Each thruster of a small boat hangs from three M5 screws that come up through the hull. This part takes one of them on the inside, where no spanner can reach once the boat is built. 900 a year.
- It lies loose on the hull's inner face, in a closed pocket of 15 x 21 mm, corners 3.5 mm, 7 mm deep.
- The hull is formed ASA, nominally 3 mm thick but never exactly, with a 5.5 mm hole. The screw must clamp it whatever its thickness.
- The screw ends 5 mm above the hull's inner face, and is tightened to 2 N m. It is stainless 316, set in medium thread locker.
- It must not turn or wear the plastic pocket when the screw is undone.
- Salt water stands in the pocket for the boat's whole life.

The nut can never be replaced, and it sits in still salt water. Stainless 316 falls short here: such water eats into it in the thread and under the face pressed on the hull. The place asks for a pitting resistance number of about 40, and 316 has about 25. So the nut is made of titanium grade 2, which salt water doesn't attack, even in crevices, below some 70 °C. The screw is 316 and will suffer there too, but it can be renewed from below. Titanium can seize on stainless, so each screw is driven slowly by hand, while its thread locker is wet and lubricates it.

A plain rectangle does nearly everything: cut from 5 mm plate, drilled and tapped M5 right through. It lacks only a lead-in. The screw comes up unseen and the nut may lie 0.5 mm off it, so the screw's end, 4 mm wide, would overlap the rim of a plain 4.2 mm hole by 0.4 mm. Both ends of the thread are therefore countersunk to 6 mm at 90°. That takes in a screw up to 1 mm off, and the nut can lie either way up.

It measures 14 x 20 mm, which leaves 0.5 mm all round in the pocket. It can settle over the screw, yet the long side stops it from turning. With 3 mm corners the two contact points lie some 14 mm apart, and 2 N m loads the plastic with about 140 N at each. Thread locker can double the torque when the screw is undone, which makes it about 300 N. Plastic that yields at 40 MPa carries that on a strip 1.5 mm wide and 5 mm high. That is a dent of under 0.1 mm, and the nut still can't turn.

The same size spreads the clamping force. 2 N m pulls about 2,000 N, and on the 244 mm² that bear on the hull that is 8 MPa, which ASA can hold. A common hexagon nut would press several times harder.

The screw reaches through all 5 mm, and the countersinks leave 3.2 mm of full thread, ample for 2,000 N. Tumbling takes off the burrs, and titanium needs no passivating.

The part in CadQuery (millimetres):

```python
"""Drive nut."""

import cadquery as cq

HULL_WALL = 3.0
Z_WING = 113
BRACKET_SCREW_Y = (461, 520, 670)
DRIVE_NUT = (14, 20, 5)
DRIVE_NUT_R = 3
DRIVE_NUT_SINK_D = 6  # the countersink at each end of the thread
BRACKET_SCREWS = [(0, y) for y in BRACKET_SCREW_Y]


def make_drive_nut():
    """A tapped plate of titanium grade 2 on the hull's inside: its screw clamps the hull against the bracket, whatever the hull's thickness."""
    return (
        cq.Workplane("XY")
        .box(*DRIVE_NUT, centered=(True, True, False))
        .edges("|Z")
        .fillet(DRIVE_NUT_R)
        .faces(">Z")
        .workplane()
        .hole(5)
        .edges(cq.selectors.RadiusNthSelector(0))
        .chamfer((DRIVE_NUT_SINK_D - 5) / 2)  # the screw comes up unseen
    )


result = make_drive_nut().translate((*BRACKET_SCREWS[0], Z_WING + HULL_WALL))
```
